Three small hinges in a printed prosthetic hand each need a pin, which makes 90 a year. In every one, a fork with 3 mm holes holds a tongue 8.4 to 10 mm wide, and the outer faces that the pin must hold between are 16 mm apart, in round seats of 5.8 mm diameter. The pin carries up to 140 N across its axis, shared by both cheeks, swings through as much as 90° thousands of times, and must neither work out nor catch on clothing.

The pin needs a smooth shank and something at each end that cannot unscrew. A 3 mm stainless steel rod, 16 mm long and glued into both cheeks, gives both. A length of 2.85 mm PLA filament, melted into a head at each end, would cost almost nothing, but it is too weak.

In double shear the filament would bear 140 N / (2 × 6.4 mm²) = 11 MPa, which PLA carries. In bending it would fail: with the load spread over tongue and cheeks, 140 N × 16 mm / 8 = 280 N·mm, and on the shank's section modulus of 2.27 mm³ that is 123 MPa, about twice PLA's strength of some 60 MPa. The steel rod, with a section modulus of 2.65 mm³, bears the same moment at 106 MPa, about half its yield strength. The cheeks' holes stay at 3 mm. The designer of the finger and thumb roots is asked to open the tongue's hole in these three hinges from 3 to 3.1 mm, so that it turns freely on the rod.

The rod's edges are broken, and its last 2.5 mm at each end roughened with emery cloth. It is pushed in 2.5 mm too far, epoxy is put on the end that stands out and into the empty hole at the other, and the rod is pushed back until its ends are level with the floors of the seats. That wipes the surplus outward, away from the tongue.

The rod has no heads: the glue keeps it in, and its ends lie below the surface of the cheeks, where they catch on nothing. To service the hinge, the far cheek is laid on a block with a hole in it, the rod is driven out with a 2.5 mm punch, the cheeks' holes are cleaned with a 3 mm drill, and a new rod is glued in. The rod is not heated, since the PLA cheeks soften at some 60 °C.

CAD program (FreeCAD, mm):

```python
"""Short pin."""

import FreeCAD as App
import Part
from FreeCAD import Vector

PIN_D = 3  # stainless steel rod, glued into the cheeks; the tongue needs a 3.1 mm hole to turn on it
SHORT_GRIP = 16
grip = SHORT_GRIP

pin = Part.makeCylinder(PIN_D / 2, grip, Vector(0, 0, -grip / 2))

result = pin
Part.show(result)
```
